- The left leg of a bicycle fork, from steerer to wheel. Datum: the steerer's axis, and the shoulder under its lower bearing race.
- Steerer: weldable steel, 32 mm diameter, ending 33.5 mm below the shoulder. The leg joins it there and stays below the shoulder.
- Axle: 54.5 mm ahead of the axis and 309 mm below the shoulder.
- Dropout: steel, centred 52.5 mm left of the wheel's plane. Its plug, 21.95 × 21.5 mm at the leg's mouth, enters the leg's last 6 mm and tapers inward. The leg ends 34 mm from the axle, pointing 28 degrees forward of the steerer's line.
- Wheel: 504 mm diameter, 47 mm wide, under a fender of 276 mm radius and 58 mm width.
- Load: 280 N upward at the axle, with braking and bumps on top.
- Welded shut at both ends, painted, outdoors.
- Quantity: 30,000 a year.

One bent tube makes both the half-crown and the leg, so no separate crown is needed. It is S355 steel, which welds to the steerer and dropout without later heat treatment.

The tube is 25 mm with a 1.5 mm wall, giving the 22 mm bore that the plug needs. At the top of the leg the load makes about 37 N·m, over 614 mm³ = 60 MPa, which leaves room for braking and bumps. The legs stand 80 mm apart inside, 11 mm clear of the fender on each side.

The top leaves the steerer level, 14 mm below the shoulder, and turns down on a 45 mm radius. That is only 1.8 diameters, but there is just 52.5 mm to turn in, so the bend must be proved on the bender. The lower bend has an easy 200 mm radius.

The upper end is notched to the 32 mm steerer. A 3 mm vent behind the lower end lets weld gas out and water drain.

The model, in FreeCAD:

```python
"""Left blade. Its origin is on the steerer's axis, 5 mm above the shoulder; z runs up the steerer, and the front is -x."""

import FreeCAD as App
import Part
from FreeCAD import Vector
from math import cos, radians, sin, tan

TYRE_R = 252
FRONT_AXLE = (-630, 0, TYRE_R)
HEAD_AT = (-491, 0, 539)
HEAD_LEAN = 16
VENT_D = 3
VENT_AT = 15
FRONT_HUB_W = 100
FORK_DROPOUT_T = 5
STEERER_D = 32
BLADE_D, BLADE_WALL, BLADE_TOP, CROWN_R, RAKE_R, RAKE_ANGLE, BLADE_GAP = 25, 1.5, -19, 45, 200, 28, 34
Y = Vector(0, 1, 0)


def fillets(points, radii):
    """Start, middle and end of the arc at each inner corner."""
    for a, p, b, r in zip(points, points[1:], points[2:], radii):
        u, v = (a - p).normalize(), (b - p).normalize()
        half = u.getAngle(v) / 2
        yield p + u * (r / tan(half)), p + (u + v).normalize() * (r / sin(half) - r), p + v * (r / tan(half))


def route(points, radii):
    edges, last = [], points[0]
    for start, middle, end in fillets(points, radii):
        edges.append(Part.LineSegment(last, start).toShape())
        edges.append(Part.Arc(start, middle, end).toShape())
        last = end
    edges.append(Part.LineSegment(last, points[-1]).toShape())
    return Part.Wire(edges)


def sweep(path, start, radius):
    circle = Part.Wire(Part.Circle(start, Vector(0, -1, 0), radius).toShape())
    return path.makePipeShell([circle], True, False, 1)


HEAD = App.Placement(Vector(*HEAD_AT), App.Rotation(Y, HEAD_LEAN))
BLADE_Y = (FRONT_HUB_W + FORK_DROPOUT_T) / 2
AXLE_IN_HEAD = HEAD.inverse().multVec(Vector(*FRONT_AXLE))
BLADE_WAY = Vector(cos(radians(90 - RAKE_ANGLE)), 0, sin(radians(90 - RAKE_ANGLE)))

side = -1
y = Y * (side * BLADE_Y)
tip = AXLE_IN_HEAD + BLADE_WAY * BLADE_GAP + y
knee = AXLE_IN_HEAD - BLADE_WAY * (AXLE_IN_HEAD.x / BLADE_WAY.x) + y
points = [Vector(0, side * 4, BLADE_TOP), Vector(0, side * BLADE_Y, BLADE_TOP), knee, tip]

path = route(points, [CROWN_R, RAKE_R])
blank = sweep(path, points[0], BLADE_D / 2).cut(sweep(path, points[0], BLADE_D / 2 - BLADE_WALL))

# A vent, and a notch for the steerer.
under = Y.cross(BLADE_WAY)
vent_at = tip + BLADE_WAY * VENT_AT + under * (BLADE_D / 2)
vent = Part.makeCylinder(VENT_D / 2, BLADE_WALL + 1, vent_at, under * -1)
notch = Part.makeCylinder(STEERER_D / 2, 36, Vector(0, 0, BLADE_TOP - 18))

result = blank.cut(vent).cut(notch)
Part.show(result)
```
